At the front of a sumo robot, a wedge has to slide under the opponent. It also bears part of the robot's weight on the ring. Dimensions run from the axle: x forward, y left, z up from the ring.

- It lies on four tapes, each 19 wide, at y ±12.75 and ±38.25. Their top plane slopes down 23 degrees and meets the ring at x 82.7.
- The robot may reach x 83.5 and be 100 wide.
- Behind the slope is a flat floor at z 9. A sensor 31 wide is bolted there with M3 screws at x 54.5, y ±12.5, which may be shared.
- A wall at x 59.5 to 60.5 ends at z 10.
- Rams of 10 N rearward must not shift it on its tapes or leave it bent.
- Quantity: 1,000 a year.

A thin edge that springs back calls for hard strip: 301 spring steel, 0.5 mm thick, laser cut, bent once and ground. The edge is bevelled at 15 degrees from the top, so the sharp line lies on the underside, against the ring.

The main face is 99 x 22. Tape alone would creep under repeated rams, so a tongue 33 wide runs back from the middle, bends level and lies on the floor under the sensor. Its two 3.3 mm holes take the sensor's screws, which then hold the blade lengthwise. At 10 N the tongue's mean stress across these holes is only 10 / (26.4 x 0.5) = 0.8 MPa.

Made as it sits, bent 23 degrees from the main face, the tongue would not press the blade down, and the robot's weight on the edge would keep lifting the blade off its tapes with about 0.03 N m. So the free bend is 26 degrees, and the program draws the blade free, with the tongue's end 0.6 mm lower than it sits. The longer bend sets the holes back by 2.25 x 0.052 = 0.1 mm, within their 0.15 mm of play round the screws. Screwed down level, over the 8 mm between screws and tapes, the tongue then presses the blade on the tapes with about 193,000 x 0.344 x 0.052 / 8 = 430 N mm, or 0.4 N m.

With the tongue at z 9 to 9.5, 0.5 mm remains below the wall. The bend radius is 2 mm, four times the thickness, to suit hard strip. Three 5 mm holes lie in line with the gaps between the tapes.

CAD program (CadQuery, mm):

```python
"""Blade, free, before its screws press the tongue level. Origin: the middle of the edge; the main face's underside lies on z = 0."""

from math import cos, radians, sin, tan
import cadquery as cq

WIDTH = 99  # over wheels, plates and blade; the class allows 100
WHEEL_D = 33
AXLE_Z = WHEEL_D / 2
MOTOR_D = 15
M3_HOLE = 3.3
SENSOR_HOLE_PITCH = 25
PLATE_T = 2
BEND_X = 59
BEND_R = 2
LIP_ANGLE = 23
PLATE_TOP = AXLE_Z - MOTOR_D / 2
PLATE_Z = PLATE_TOP - PLATE_T
FRONT_SENSOR_HOLE_X = 54.5
BLADE_DEPTH = 22
BLADE_T, BLADE_BEVEL = 0.5, 15
BLADE_HOLE_D, BLADE_HOLE_PITCH, BLADE_HOLE_BACK = 5, 25.5, 11.3
TONGUE_W, TONGUE_END_X, TONGUE_BEND_R, TONGUE_CORNER_R = 33, 50, 2, 2
TONGUE_FREE = 3  # bent this much further than it sits, it presses the blade on the tapes
TONGUE_BEND = LIP_ANGLE + TONGUE_FREE
TAPE_T = 0.64
TAPE_AT = 8.25
LIP_WAY = cq.Vector(cos(radians(LIP_ANGLE)), 0, -sin(radians(LIP_ANGLE)))
LIP_UP = cq.Vector(sin(radians(LIP_ANGLE)), 0, cos(radians(LIP_ANGLE)))
TAPE_TOP = cq.Vector(BEND_X, 0, PLATE_Z - BEND_R) + LIP_UP * (BEND_R + PLATE_T + TAPE_T) + LIP_WAY * TAPE_AT
EDGE_X = TAPE_TOP.x + TAPE_TOP.z / tan(radians(LIP_ANGLE))
TONGUE_SETBACK = TONGUE_BEND_R * tan(radians(LIP_ANGLE / 2))
TONGUE_BEND_BACK = PLATE_TOP / sin(radians(LIP_ANGLE)) - TONGUE_SETBACK
TONGUE_X = EDGE_X - PLATE_TOP / tan(radians(LIP_ANGLE)) - TONGUE_SETBACK
TONGUE_L = TONGUE_X - TONGUE_END_X
TONGUE_WAY = cq.Vector(cos(radians(TONGUE_BEND)), 0, sin(radians(TONGUE_BEND)))
TONGUE_UP = cq.Vector(-sin(radians(TONGUE_BEND)), 0, cos(radians(TONGUE_BEND)))
TONGUE = cq.Plane(
    origin=cq.Vector(-TONGUE_BEND_BACK, 0, -TONGUE_BEND_R) + TONGUE_UP * TONGUE_BEND_R,
    xDir=TONGUE_WAY,
    normal=TONGUE_UP,
)  # where the bend ends

blade = (
    cq.Workplane("XZ")
    .polyline([(-BLADE_DEPTH, 0), (0, 0), (-BLADE_T / tan(radians(BLADE_BEVEL)), BLADE_T), (-BLADE_DEPTH, BLADE_T)])
    .close()
    .extrude(WIDTH / 2, both=True)
)
holes = (
    cq.Workplane("XY")
    .center(-BLADE_HOLE_BACK, 0)
    .rarray(1, BLADE_HOLE_PITCH, 1, 3)
    .circle(BLADE_HOLE_D / 2)
    .extrude(BLADE_T)
)
root = cq.Workplane("XY", origin=(-TONGUE_BEND_BACK, 0, 0)).box(
    TONGUE_BEND_BACK - BLADE_DEPTH, TONGUE_W, BLADE_T, centered=(False, True, False)
)
bend = (
    cq.Workplane("YZ", origin=(-TONGUE_BEND_BACK, 0, 0))
    .center(0, BLADE_T / 2)
    .rect(TONGUE_W, BLADE_T)
    .revolve(TONGUE_BEND, (0, -TONGUE_BEND_R - BLADE_T / 2), (-1, -TONGUE_BEND_R - BLADE_T / 2))
)
tongue_outline = (
    cq.Sketch()
    .push([(-TONGUE_L / 2, 0)])
    .rect(TONGUE_L, TONGUE_W)
    .reset()
    .vertices("<X")
    .fillet(TONGUE_CORNER_R)
    .reset()
    .push([(FRONT_SENSOR_HOLE_X - TONGUE_X, y) for y in (-SENSOR_HOLE_PITCH / 2, SENSOR_HOLE_PITCH / 2)])
    .circle(M3_HOLE / 2, mode="s")
    .reset()
)
tongue = cq.Workplane(TONGUE).placeSketch(tongue_outline).extrude(BLADE_T)

result = blade.cut(holes).union(root).union(bend).union(tongue)
```
